A 750 W servo drives the shoulder of an industrial arm by a toothed belt, and this part carries the motor on the arm's casting and lets the belt be tightened by 3 mm. Taking the motor axis as origin, the reducer's pulley is at (30, 126.5), the casting has four M5 threads at (±47, ±20) in a recess 110 wide and 85 high with 10 mm corners, and an eccentric disc of 16 mm turns about (0, 48) to push the part away from the reducer. The servo comes from behind with an 80 mm square, 8 mm thick flange, a 70 mm pilot and four 5.5 mm holes at 45° on a 90 circle; its pulley starts 8 mm above the recess floor, the belt pulls up to 300 N, and 1,000 are needed a year.

Everything this part touches is flat, so a plate will do: 6.35 mm S235, laser cut, tapped and zinc plated. The thickness takes the 6 mm of M5 thread that a 14 mm screw leaves beyond the motor's flange, and stays 1.65 mm below the pulley.

The outline is 108 × 80 mm. With 3 mm of travel it sweeps 83 mm, inside the 85 mm recess. Its straight upper edge, 40 mm from the motor axis, is the face that the eccentric disc pushes.

Four slots, 5.8 mm wide with 3 mm between their end centres, run along y. The belt leans 13° from that, so 3 mm of slide still gives 2.9 mm of belt centres. A 70.3 mm hole clears the motor's pilot, and the four M5 threads sit at (±31.8, ±31.8), clear of the slots.

The part in CadQuery (millimetres):

```python
"""Shoulder motor plate."""

import math
import cadquery as cq

CLEAR = {3: 3.4, 4: 4.5, 5: 5.5, 6: 6.6, 8: 9.0}

# servo
PILOT = 70
BOLT_CIRCLE, BOLT_COUNT, BOLT_SCREW = 90, 4, 5

# plate
THICK, WIDTH, BACK, AHEAD, CORNER, SCREW = 6.35, 108, 40, 40, 10, 5
SLOTS = [(x, y) for x in (-47, 47) for y in (-20, 20)]
SLOT_TRAVEL = 3


def polar(radius, degrees):
    return (radius * math.cos(math.radians(degrees)), radius * math.sin(math.radians(degrees)))


def ring(circle, count):
    """Evenly spaced holes that straddle the x axis."""
    return [polar(circle / 2, (k + 0.5) * 360 / count) for k in range(count)]


slot_width = CLEAR[SCREW] + 0.3

plate = (
    cq.Workplane("XY")
    .moveTo(0, (AHEAD - BACK) / 2)
    .rect(WIDTH, AHEAD + BACK)
    .extrude(THICK)
    .edges("|Z")
    .fillet(CORNER)
    .faces(">Z")
    .workplane(origin=(0, 0, 0))
    .hole(PILOT + 2 * 0.15)
    .pushPoints(SLOTS)
    .slot2D(SLOT_TRAVEL + slot_width, slot_width, 90)
    .cutThruAll()
    .pushPoints(ring(BOLT_CIRCLE, BOLT_COUNT))
    .hole(BOLT_SCREW)
)

result = plate
```
